A toy robot's hand has to swing freely on the end of its forearm and stay where it is put. The hand brings a snap fork for a 10.2 mm ball: two cheeks with 4.8 mm round eyes, and a soft pad 4.6 mm across that presses on the ball from the hand's side. The fork reaches some 4 mm past the ball's centre toward the arm, and swings through more than 200 degrees in one plane. The forearm offers a cross axle, 4.7 mm over the tips with 1.8 mm arms, and 8 mm nearer the hand a friction pin for 4.9 mm holes, parallel to it. The ball's centre belongs 25 mm from the axle. Another piece begins 4.3 mm behind the axle, and the forearm's face is 4.1 mm from the ball's plane; that face ends 19.7 mm from the axle toward the hand, short of the ball. A finger may push the hand with 5 N, 22 mm beyond the ball. 100,000 a year.

Two holes fix the piece to the forearm: a cross hole on the axle and a pin hole 8 mm on, in a short beam 7.4 mm wide and 7.8 mm thick.

The neck is a compromise. A slim one lets the hand swing further; a thick one survives a push. I keep it 4 mm round for the first 7.2 mm from the ball's centre, where the fork passes, and from there widen it to 5.6 mm across the beam's width, with a collar at its root. A 5 N push bends the slim part with 5 x 29.2 = 146 N mm, about 23 MPa, which ABS stands.

A solid 10.2 mm ball would sink and lose its roundness. I core it from the hand's side with a 2.4 mm hole, narrow enough for the 4.6 mm pad to bridge, so friction stays even. T-shaped slits thin the beam between its holes. One ABS moulding does it all.

The part in build123d (millimetres):

```python
"""Wrist beam."""

from functools import cache
from math import atan2, degrees, dist, radians, tan
from build123d import *

M = 8  # one module of the grid
BEAM_W, BEAM_T = 7.4, 7.8
HOLE, RECESS = 4.9, 6.1
PLAY, GRIP = 0.2, 0.04  # of what turns and of what is pushed together; for the cross grips, the moulds are matched to 0.01 a piece
LAND, STRAIGHT = 6.2, 3  # length of a pin hole between its two recesses, and of its middle that has no draft
AXLE_D = HOLE - PLAY
CROSS_D, CROSS_FREE, CROSS_ARM = AXLE_D - GRIP, AXLE_D + GRIP, 1.84  # a cross hole is oval, so that its wall springs: 10 to 20 N push an axle in
BALL_D = 10.2
BALL_NECK, NECK_FREE, NECK_ROOT = 4, 7.2, 5.6  # a ball's neck is slim as far as the fork reaches, and wider from there to the beam
DRAFT = 0.6
SLOPE = tan(radians(DRAFT))
WRIST_BALL = 25  # from the wrist beam's first hole
CUT, KEEP = Mode.SUBTRACT, Mode.INTERSECT
FROM_BASE = (Align.CENTER, Align.CENTER, Align.MIN)
AGAINST_X = Rot(0, -90, 0)


def outline(*corners, mode=Mode.ADD):
    """A polygon in the open sketch, its corners given either way round."""
    area = sum(a[0] * b[1] - b[0] * a[1] for a, b in zip(corners, corners[1:] + corners[:1]))
    return Polygon(*(corners if area > 0 else corners[::-1]), align=None, mode=mode)


def span(x0, x1, y0, y1, mode=Mode.ADD):
    """A rectangle in the open sketch, by its sides."""
    return outline((x0, y0), (x1, y0), (x1, y1), (x0, y1), mode=mode)


def strip(a, b, width, mode=Mode.ADD):
    """A round-ended strip in the open sketch, between two centres."""
    return SlotCenterPoint(((a[0] + b[0]) / 2, (a[1] + b[1]) / 2), b, width, mode=mode)


def drafted(amount, sketch=None, both=False, taper=DRAFT, mode=Mode.ADD):
    """Extrudes a sketch along z in the open part, its walls leaning in by taper."""
    solids = []
    for prism in extrude(sketch, amount, dir=(0, 0, 1), mode=Mode.PRIVATE).solids():
        faces = prism.faces().sort_by(Axis.Z)
        root = Plane(faces[0 if amount > 0 else -1].center(), z_dir=(0, 0, amount))
        half = prism.draft(faces[1:-1], root, taper)
        solids += [half, half.mirror(root)] if both else [half]
    add(solids, mode=mode)


@cache
def cross(d, arm):
    with BuildSketch() as section:
        Rectangle(d + 1, arm)
        Rectangle(arm, d + 1)
        Circle(d / 2, mode=KEEP)
    return section.sketch


@cache
def cross_socket(grip_d=CROSS_D):
    """The section of a cross hole: it grips the axle along y, and is clear of it along x."""
    with BuildSketch() as section:
        Rectangle(M, CROSS_ARM)
        Circle(CROSS_FREE / 2, mode=KEEP)
        add(cross(grip_d, CROSS_ARM))
    return section.sketch


@cache
def pin_hole(length=M, land=LAND):
    """A pin hole along z, with a recess for a collar or lip at each mouth."""
    with BuildPart() as hole:
        with BuildSketch(Plane.XZ):
            outline((0, 0), (HOLE / 2, 0), (HOLE / 2, min(STRAIGHT, land - 1) / 2), (HOLE / 2 + SLOPE * land / 2, land / 2), (RECESS / 2 - 0.02, land / 2),
                    (RECESS / 2, length / 2), (0, length / 2))
            mirror(about=Plane.XZ)
        revolve(axis=Axis.Z)
    return hole.part


@cache
def cross_hole(length=M, taper=-DRAFT):
    """A cross hole along z, tightest at its middle."""
    with BuildPart() as hole:
        drafted(length / 2, cross_socket(), both=True, taper=taper)
    return hole.part


def cut(tool, *places):
    """Takes a hole or pocket out of the open part at each place."""
    if places:
        add([place * tool for place in places], mode=CUT)


def ball_beam(ball, start, second_hole):
    """A beam of two holes, the first a cross hole, with a ball on a neck; the ball's core is narrow enough for the pad to bridge it."""
    toward_beam = Pos(*ball) * Rot(0, 0, degrees(atan2(ball[1] - start[1], ball[0] - start[0]))) * AGAINST_X
    with BuildPart() as piece:
        with BuildSketch():
            strip((0, 0), (M, 0), BEAM_W)
        drafted(BEAM_T / 2, both=True)
        with BuildSketch(Plane(toward_beam).offset(NECK_FREE)):
            SlotOverall(NECK_ROOT, BALL_NECK, rotation=90)
        extrude(amount=dist(ball, start) - NECK_FREE)
        with Locations(toward_beam):
            Cylinder(BALL_NECK / 2, NECK_FREE, align=FROM_BASE)
            Sphere(BALL_D / 2)
            with Locations((0, 0, -BALL_D / 2)):
                Cone(1.2, 1.1, 6.5, align=FROM_BASE, mode=CUT)
        cut(cross_hole(), Pos())
        cut(second_hole, Pos(M, 0))
        for side in (1, -1):
            with BuildSketch(Plane.XY.offset(side * M / 2)):
                span(1, 7 if second_hole is cross_hole() else 4, -0.55, 0.55)
            drafted(-side * 2.9, taper=1, mode=CUT)
    return piece.part


with BuildPart() as piece:
    add(ball_beam((WRIST_BALL, 0), (M, 0), pin_hole()))
    with BuildSketch():  # a collar at the neck's root
        span(M, 1.5 * M + 1.6, -3.3, 3.3)
    drafted(3, both=True)
    cut(pin_hole(), Pos(M, 0))
    for side in (1, -1):
        with BuildSketch(Plane.XY.offset(side * M / 2)):  # the slit ends in a T
            span(3.2, 4.2, -2.2, 2.2)
        drafted(-side * 2.9, taper=1, mode=CUT)

result = piece.part
```
